A camera head has two worm drives. This part holds a motor and its worm's outer bearings in line, and serves both drives: 300 a year.

Datum: motor face, z along the shaft.
- Motor NEMA 11: 28 square, pilot 22, M2.5 holes on a 23 mm square.
- The worm, 15.6 across, meets its wheel at z = 24; centre distance 27, wheel 41.6 across.
- Two flanged bearings, 13 x 4 with flanges 15 x 1, touch each other at z = 43 and take thrust both ways.
- Mounting surface 41 below the shaft, with M3 threads at x = -11, z = 12 and 28.
- In one drive, the pan's, the wheel lies beside the worm, on +x, and a boss 40 across stands on the mounting surface round its axis.
- That drive's backlash is set by shifting the part sideways by a few tenths.
- In the other drive, the tilt's, the wheel lies over the worm, on +y. Its backlash is set by a shim of about 0.46 between the part and the mounting surface, which here lies about 41.46 below the shaft.
- Thrust along the worm: up to 60 N.

Motor and bearings must share one axis, or the worm binds. So the part is milled from one block of 6061, with the 22.1 pilot and the bearings' 12.99 seat cut in one set-up.

Two arms stand on a foot 6 thick. The motor's arm is 29 wide and 5 thick. The bearings' arm is 18 wide and 6 thick, so that both bearings press in from opposite sides until their flanges stop on its faces: thrust is held both ways without a clip. At the arm's root 60 N x 35 mm on 108 mm³ gives 19 MPa.

On +x the foot narrows to 5 from the axis. The boss comes within 27 - 20 = 7 and the wheel within 6.2, so both clear it. The foot's holes are 3.6, which lets the part shift by 0.3 each way to set the pan's mesh.

The tilt's wheel has its axis 27 over the shaft, and reaches 20.8 from it. The motor's arm ends 14.5 over the shaft, at z = 5, so its corner is √(19² + 12.5²) = 22.7 from that axis. The bearings' arm ends at 9, and its corner at z = 40 is √(16² + 18²) = 24.1 away. The wheel clears both.

The part in CadQuery (millimetres):

```python
"""Stepper bracket. Carries the motor on one arm and the worm's own bearings on the other. To set the backlash, the pan's slides in its holes, and the tilt's is shimmed."""

import cadquery as cq

TIGHT = 0.01


def grid(x, y, about=(0, 0)):
    """Four points, x and y to either side of a middle."""
    return [(about[0] + i * x, about[1] + j * y) for j in (-1, 1) for i in (-1, 1)]


WORM_AXIS_H = 41
WORM_FACE = 24
WORM_BEARING = (5, 13, 4)
WORM_BEARING_Z = 43
STEPPER_HOLES = grid(11.5, 11.5)
STEPPER_PILOT = 22
MOTOR_ARM, BEARING_ARM, STEPPER_FOOT_T, STEPPER_FOOT_HOLES, STEPPER_FOOT_D = (29, 5), (18, 6), 6, [(-11, 12), (-11, 28)], 3.6
BEARING_ARM_Z = (WORM_BEARING_Z - BEARING_ARM[1] / 2, WORM_BEARING_Z + BEARING_ARM[1] / 2)


def stepper_plan():
    """The bracket's outline, in x and z, with corner radii; its waist on +x clears the pan wheel and the boss round that wheel's axis."""
    (wide, start), narrow, (near, far), waist = (MOTOR_ARM[0] / 2, MOTOR_ARM[1]), BEARING_ARM[0] / 2, BEARING_ARM_Z, 5
    return [
        (-wide, 0, 0), (wide, 0, 0), (wide, start, 0), (waist, WORM_FACE - 9, 10), (waist, WORM_FACE + 9, 10), (narrow, near - 1, 0),
        (narrow, far, 0), (-narrow, far, 0), (-narrow, near - 4, 9), (-wide, near - 9, 0),
    ]


(near, far), floor, seat = BEARING_ARM_Z, STEPPER_FOOT_T - WORM_AXIS_H, WORM_BEARING[1] - TIGHT
aft = MOTOR_ARM[0] / 2
plan = stepper_plan()

bracket = (
    cq.Workplane("XZ", origin=(0, aft, 0))
    .polyline([(x, z) for x, z, r in plan])
    .close()
    .extrude(WORM_AXIS_H + aft)
)
for x, z, r in plan:
    if r:
        corner = cq.selectors.NearestToPointSelector((x, (aft - WORM_AXIS_H) / 2, z))
        bracket = bracket.edges(corner).fillet(r)

for y, end in ((floor, near), (BEARING_ARM[0] / 2, far)):
    bracket = bracket.cut(
        cq.Workplane("XY", origin=(0, y, MOTOR_ARM[1]))
        .box(MOTOR_ARM[0], 2 * WORM_AXIS_H, end - MOTOR_ARM[1], centered=(True, False, False))
    )

bracket = (
    bracket
    .cut(cq.Workplane("XY").circle((STEPPER_PILOT + 0.1) / 2).extrude(MOTOR_ARM[1]))
    .cut(cq.Workplane("XY").pushPoints(STEPPER_HOLES).circle(2.9 / 2).extrude(MOTOR_ARM[1]))
    .cut(cq.Workplane("XY", origin=(0, 0, near)).circle(seat / 2).extrude(BEARING_ARM[1]))
    .edges("%CIRCLE")
    .filter(lambda e: abs(e.radius() - seat / 2) < 1e-4)
    .chamfer(0.3)
    .cut(
        cq.Workplane("XZ", origin=(0, floor, 0))
        .pushPoints(STEPPER_FOOT_HOLES)
        .circle(STEPPER_FOOT_D / 2)
        .extrude(STEPPER_FOOT_T)
    )
)

result = bracket
```
